Copper lead frames, 230 x 70 x 0.2 mm, slide over a bed between two magazines of a die bonder. The datum is the frame's underside at its front edge, mid-machine: x right, y rear, z up, in mm.

- Magazines end at x -585 and 598. The cabinet's walls at x ±560 are open from y 2 to 121 and z -15 to 0 for the bed, and from y -5 to 138 and z -3 to 8 for frames and guides; no finger may pass.
- Two suction anvils, 120 x 104 x 8, lie flush at x -170 and 150, y 64. Hoses come from the rear.
- Gripper jaws, 16 wide, run at x -528 to 125 and 175 to 528. They reach y 6.5 and z -9.5. Their rail's seat is at y -12.
- A front guide rests at z -6.
- Piers at x -475, -240 and 475 end at z -34, with M6 threads at y 16 and 122.
- Two holders of the jaws' motor shaft are screwed on from below with M5 at x ±513 and ±547, y -4, and a clamp's block from the rear with M5 at x 94 and 206, z -12.
- Two M8 x 1 sensors look up at the frames at x -520, y 15 and at x 583, y 16.
- Other frames are 20 to 110 wide.
- A wafer passes below, at z -41.
- Bonding presses with 20 N at x 150.
- 300 a year.

So thin a frame needs support nearly all the way. The bed is 1,173 mm long and ends 5 mm from each magazine. Through the cabinet's walls it narrows to tongues of 107 x 12 mm, which leave 6 mm beside them and 3 mm below, too little for a finger. The opening above is wider, but the full bed stands 5 mm behind the wall's outer face and leaves 8 mm under the opening's top: a fingertip gets in by less than 20 mm, and the jaws stop 24 mm in. In front of y 8 this fails: there the bed is cut down to z -6 or lower, and between it and the front guide, which ends at y 1.5, a finger 9 mm thick can follow the groove to the jaws. So in front of y 10, where only the frame's edge passes, the walls' upper opening must end at z 4 instead of 8.

It is 34 mm thick and clears the wafer by 7 mm. Under the anvils 23 mm remain. Even if the whole bed were that thin, 20 N between piers 715 mm apart would bend it by 20 x 390² x 325² / (3 x 69,000 x 144,000 x 715) = 0.015 mm.

Each anvil sits in a pocket 8 mm deep, over a vacuum chamber of 3 mm with a drilled way to the rear. A groove 10 mm deep along the front edge lets the jaws under the frame. Three lugs, clear of the jaws' runs, carry the front guide.

I saw the blank from 6061-T6511 flat bar, which the mill has relieved by stretching, because pockets on one side would otherwise let it bow. Heat would relieve it only at the cost of its temper. Then it is anodised.

CAD program (build123d, mm):

```python
"""Track bed."""

import math
from typing import NamedTuple
from build123d import *

RIGHT, REAR, UP = (1, 0, 0), (0, 1, 0), (0, 0, 1)
LEFT, FRONT, DOWN = (-1, 0, 0), (0, -1, 0), (0, 0, -1)
ORIGIN, HERE, BOTH = (0, 0, 0), Location(), (-1, 1)
CAP = "ISO4762"
SUNK = "ISO10642"
PITCH = {2: 0.4, 3: 0.5, 4: 0.7, 5: 0.8, 6: 1, 8: 1.25, 10: 1.5, 12: 1.75}
CLEARANCE = {2: 2.4, 3: 3.4, 4: 4.5, 5: 5.5, 6: 6.6, 8: 9, 10: 11, 12: 13.5}
CAP_HEAD = {2: 3.8, 3: 5.5, 4: 7, 5: 8.5, 6: 10, 8: 13, 10: 16, 12: 18}


def facing(point, way, x=None):
    """The place at point whose z axis runs along way."""
    return Location(Plane(point, z_dir=way, x_dir=x))


def grid(xs, ys, zs):
    xs, ys, zs = ([v] if isinstance(v, (int, float)) else v for v in (xs, ys, zs))
    return [(x, y, z) for x in xs for y in ys for z in zs]


def pair(apart, middle=0):
    return (middle - apart / 2, middle + apart / 2)


def row(pitch, count, middle=0):
    return [middle + pitch * (k - (count - 1) / 2) for k in range(count)]


class Screws(NamedTuple):
    """One screwed joint. The heads bear at seats, sink under the face; grip is the thickness that they clamp. On moving bodies they are set in thread locker."""

    size: int
    length: float
    grip: float
    seats: tuple
    sink: float
    head: str

    def at(self, *places):
        return self._replace(seats=tuple(place * seat for place in places for seat in self.seats))


def screws(size, length, grip, way, points, sink=0, head=CAP):
    return Screws(size, length, grip, tuple(facing(point, way) * Pos(0, 0, -sink) for point in points), sink, head)


class Guide(NamedTuple):
    """Catalogue sizes of a profile rail and its carriage."""

    width: float
    high: float
    pitch: float
    screw: int
    sink: float
    top: float
    gap: float
    block_w: float
    block_l: float
    steel_l: float
    holes: float
    deep: float


MINI_15 = Guide(width=15, high=10, pitch=40, screw=3, sink=4.5, top=16, gap=4, block_w=32, block_l=58.8, steel_l=43.4, holes=25, deep=4)
SLIDE_RAIL = 70


def rail_holes(g, length):
    return row(g.pitch, int((length - 12) // g.pitch) + 1)


def rail_screws(g, length):
    holes = rail_holes(g, length)  # rails with more than 8 holes, and those 70 long, take a screw in every other hole, counted from each end
    if len(holes) > 8 or length == SLIDE_RAIL:
        holes = [x for x in holes if (len(holes) - 1 - round(2 * abs(x) / g.pitch)) % 4 == 0]
    return screws(g.screw, 10 if g.screw == 3 else 16, g.high - g.sink, UP, grid(holes, 0, g.high), sink=g.sink)


PICK_X = 150
PAD_PITCH = (12, 14)
FRAME_WIDTHS = (20, 110)
PICKER_BAR = (176, 30, 16)
CUP_X = row(4 * PAD_PITCH[0], 4)
GALLERY = (4.2, PICKER_BAR[0] / 2 + CUP_X[-1] + 4)
BED_L, BED_Y, BED_T, TONGUES = 1110, (-12, 130), 34, (-580, 593)
DISPENSE_X = -170
JAW_WAY, RAIL_LUG, RAIL_LUGS, FRONT_RAIL_Z = (8, 10), 16, (-547, PICK_X, 547), (-6, 3)
FRONT_RAIL_SCREWS = screws(3, 10, 5.5, UP, grid(RAIL_LUGS, -5, FRONT_RAIL_Z[1]), sink=3.5)
PIER_X = (-475, -240, 475)
BED_SCREWS = screws(6, 30, BED_T - 17, UP, grid(PIER_X, (16, 122), 0), sink=17)
ANVIL, ANVILS = (120, 104, 8), [Pos(x, 64, 0) for x in (DISPENSE_X, PICK_X)]
ANVIL_SCREWS = screws(3, 10, 4.5, UP, grid(pair(ANVIL[0] - 12), 0, 0), sink=3.5)
ANVIL_PORTS, GALLERY_Y = [facing((x, BED_Y[1], -26), REAR, way) for x, way in ((DISPENSE_X, LEFT), (PICK_X, RIGHT))], 94
TRACK_SENSOR_AT = facing((-520, 15, -BED_T), DOWN)  # finds the frame's leading edge
TONGUE_T = 12
RAMP = (12, 1.5)
EXIT_SENSOR_AT = facing((TONGUES[1] - 10, 16, -TONGUE_T), DOWN)  # proves that the frame has left the track
INDEX_RAIL = 1040
INDEX_Z = -18
SHAFT_HOLDER_L = 50
INDEX_RAIL_AT = facing((0, BED_Y[0], INDEX_Z), FRONT, RIGHT)
SHAFT_HOLDERS = [Pos(x, 0, 0) for x in pair(BED_L - SHAFT_HOLDER_L)]
SHAFT_HOLDER_FOOT = 15
SHAFT_HOLDER_SCREWS = screws(5, 20, SHAFT_HOLDER_FOOT - 5.5, DOWN, grid(pair(34), BED_Y[0] + 8, -BED_T - SHAFT_HOLDER_FOOT), sink=5.5)
CLAMP_AT = Pos(PICK_X, 0, 0)
CLAMP_BLOCK_SCREWS = screws(5, 20, 12, REAR, grid(pair(112), BED_Y[1] + 12, -12))


def span(size):
    return pair(size) if isinstance(size, (int, float)) else tuple(sorted(size))


def block(x, y, z, r=0, along=Axis.Z, mode=Mode.ADD):
    """A box, with radius r on the edges along one axis."""
    (x0, x1), (y0, y1), (z0, z1) = span(x), span(y), span(z)
    box = Solid.make_box(x1 - x0, y1 - y0, z1 - z0, Plane((x0, y0, z0)))
    add(box.fillet(r, box.edges().filter_by(along)) if r else box, mode=mode)


def pocket(x, y, z, r=0, along=Axis.Z):
    block(x, y, z, r, along, Mode.SUBTRACT)


def boss(d, length, *points, way=UP, mode=Mode.ADD):
    add([Solid.make_cylinder(d / 2, length, Plane(point, z_dir=way)) for point in points or [ORIGIN]], mode=mode)


def bore(d, depth, *points, way=UP):
    boss(d, depth, *points, way=way, mode=Mode.SUBTRACT)


def outline(points):
    """A sketch through (u, v) or (u, v, corner radius)."""
    with BuildSketch() as sketch:
        with BuildLine():
            Polyline(*(point[:2] for point in points), close=True)
        make_face()
        for u, v, r in (point for point in points if len(point) == 3):
            fillet(sketch.vertices().sort_by_distance((u, v, 0))[0], r)
    return sketch.sketch


def prism(sketch, x=None, y=None, z=None, mode=Mode.ADD):
    """A sketch extruded along the axis that is given; it is drawn in the other two, in their order."""
    lo, hi = span(x or y or z)
    plane, way = (Plane.YZ.offset(lo), RIGHT) if x else (Plane.XZ.offset(-lo), REAR) if y else (Plane.XY.offset(lo), UP)
    extrude(plane * sketch, amount=hi - lo, dir=way, mode=mode)


def drill(*joints, at=HERE):
    """Clearance holes, counterbores and countersinks for these screws, in a piece that lies at at."""
    tools = []
    for s in joints:
        for seat in s.seats:
            plane, d = Plane(at.inverse() * seat), CLEARANCE[s.size]
            tools.append(Solid.make_cylinder(d / 2, s.grip, plane.offset(-s.grip)))
            if s.sink:
                tools.append(Solid.make_cylinder((CAP_HEAD[s.size] + (1 if s.size > 3 else 0.5)) / 2, s.sink, plane))
            if s.head == SUNK:
                deep = 1.12 * s.size - d / 2
                tools.append(Solid.make_cone(d / 2, 1.12 * s.size, deep, plane.offset(-deep)))
    add(tools, mode=Mode.SUBTRACT)


def tap(*joints, at=HERE, deep=None):
    """Tapped holes for these screws, two pitches past their tips unless deep is given."""
    tools = []
    for s in joints:
        depth = deep or math.ceil(s.length - s.grip + 2 * PITCH[s.size])
        tools += [Solid.make_cylinder(s.size / 2, depth, Plane(at.inverse() * seat).offset(-s.grip - depth)) for seat in s.seats]
    add(tools, mode=Mode.SUBTRACT)


def sockets(d, depth, *places):
    """Holes that go in from these places, against their z axes."""
    with Locations(*places):
        bore(d, depth, way=DOWN)


def entry_cut(x, face, size, way):
    """The corners of the cut that slopes a face back, toward way, at an entry x."""
    length, depth = size
    return [(x - length, face + 2 * way * depth), (x + 2 * length, face - way * depth), (x - length, face - way * depth)]


with BuildPart() as bed:
    block(TONGUES, BED_Y, (-BED_T, 0))
    for side in BOTH:
        beyond = (side * BED_L / 2, side * BED_L)
        pocket(beyond, BED_Y, (-BED_T, -TONGUE_T))
        for y in ((BED_Y[0] - 10, JAW_WAY[0]), (FRAME_WIDTHS[1] + 5, BED_Y[1] + 10)):
            pocket(beyond, y, (-BED_T, 0), 6.5)
    pocket(TONGUES, (BED_Y[0], JAW_WAY[0]), (FRONT_RAIL_Z[0], 0))
    for left, right in zip(RAIL_LUGS, RAIL_LUGS[1:]):
        pocket((left + RAIL_LUG / 2, right - RAIL_LUG / 2), (BED_Y[0] - 10, JAW_WAY[0]), (-JAW_WAY[1], 0), 4.5)
    for place in ANVILS:
        with Locations(place):
            pocket(ANVIL[0] + 0.2, ANVIL[1] + 0.2, (-ANVIL[2], 0), 5)
            pocket(ANVIL[0] - 26, ANVIL[1] - 10, (-ANVIL[2] - 3, 0), 5)  # vacuum chamber
    bore(7, BED_T - 4, *[(place.position.X, GALLERY_Y, 0) for place in ANVIL_PORTS], way=DOWN)
    sockets(GALLERY[0], BED_Y[1] - GALLERY_Y, *ANVIL_PORTS)
    sockets(5, 5, *ANVIL_PORTS)  # M5
    sockets(8, BED_T, TRACK_SENSOR_AT, EXIT_SENSOR_AT)  # M8 x 1
    prism(outline(entry_cut(TONGUES[0], 0, RAMP, -1)), y=BED_Y, mode=Mode.SUBTRACT)
    drill(BED_SCREWS)
    tap(FRONT_RAIL_SCREWS, ANVIL_SCREWS.at(*ANVILS), rail_screws(MINI_15, INDEX_RAIL).at(INDEX_RAIL_AT), SHAFT_HOLDER_SCREWS.at(*SHAFT_HOLDERS), CLAMP_BLOCK_SCREWS.at(CLAMP_AT))

result = bed.part
```
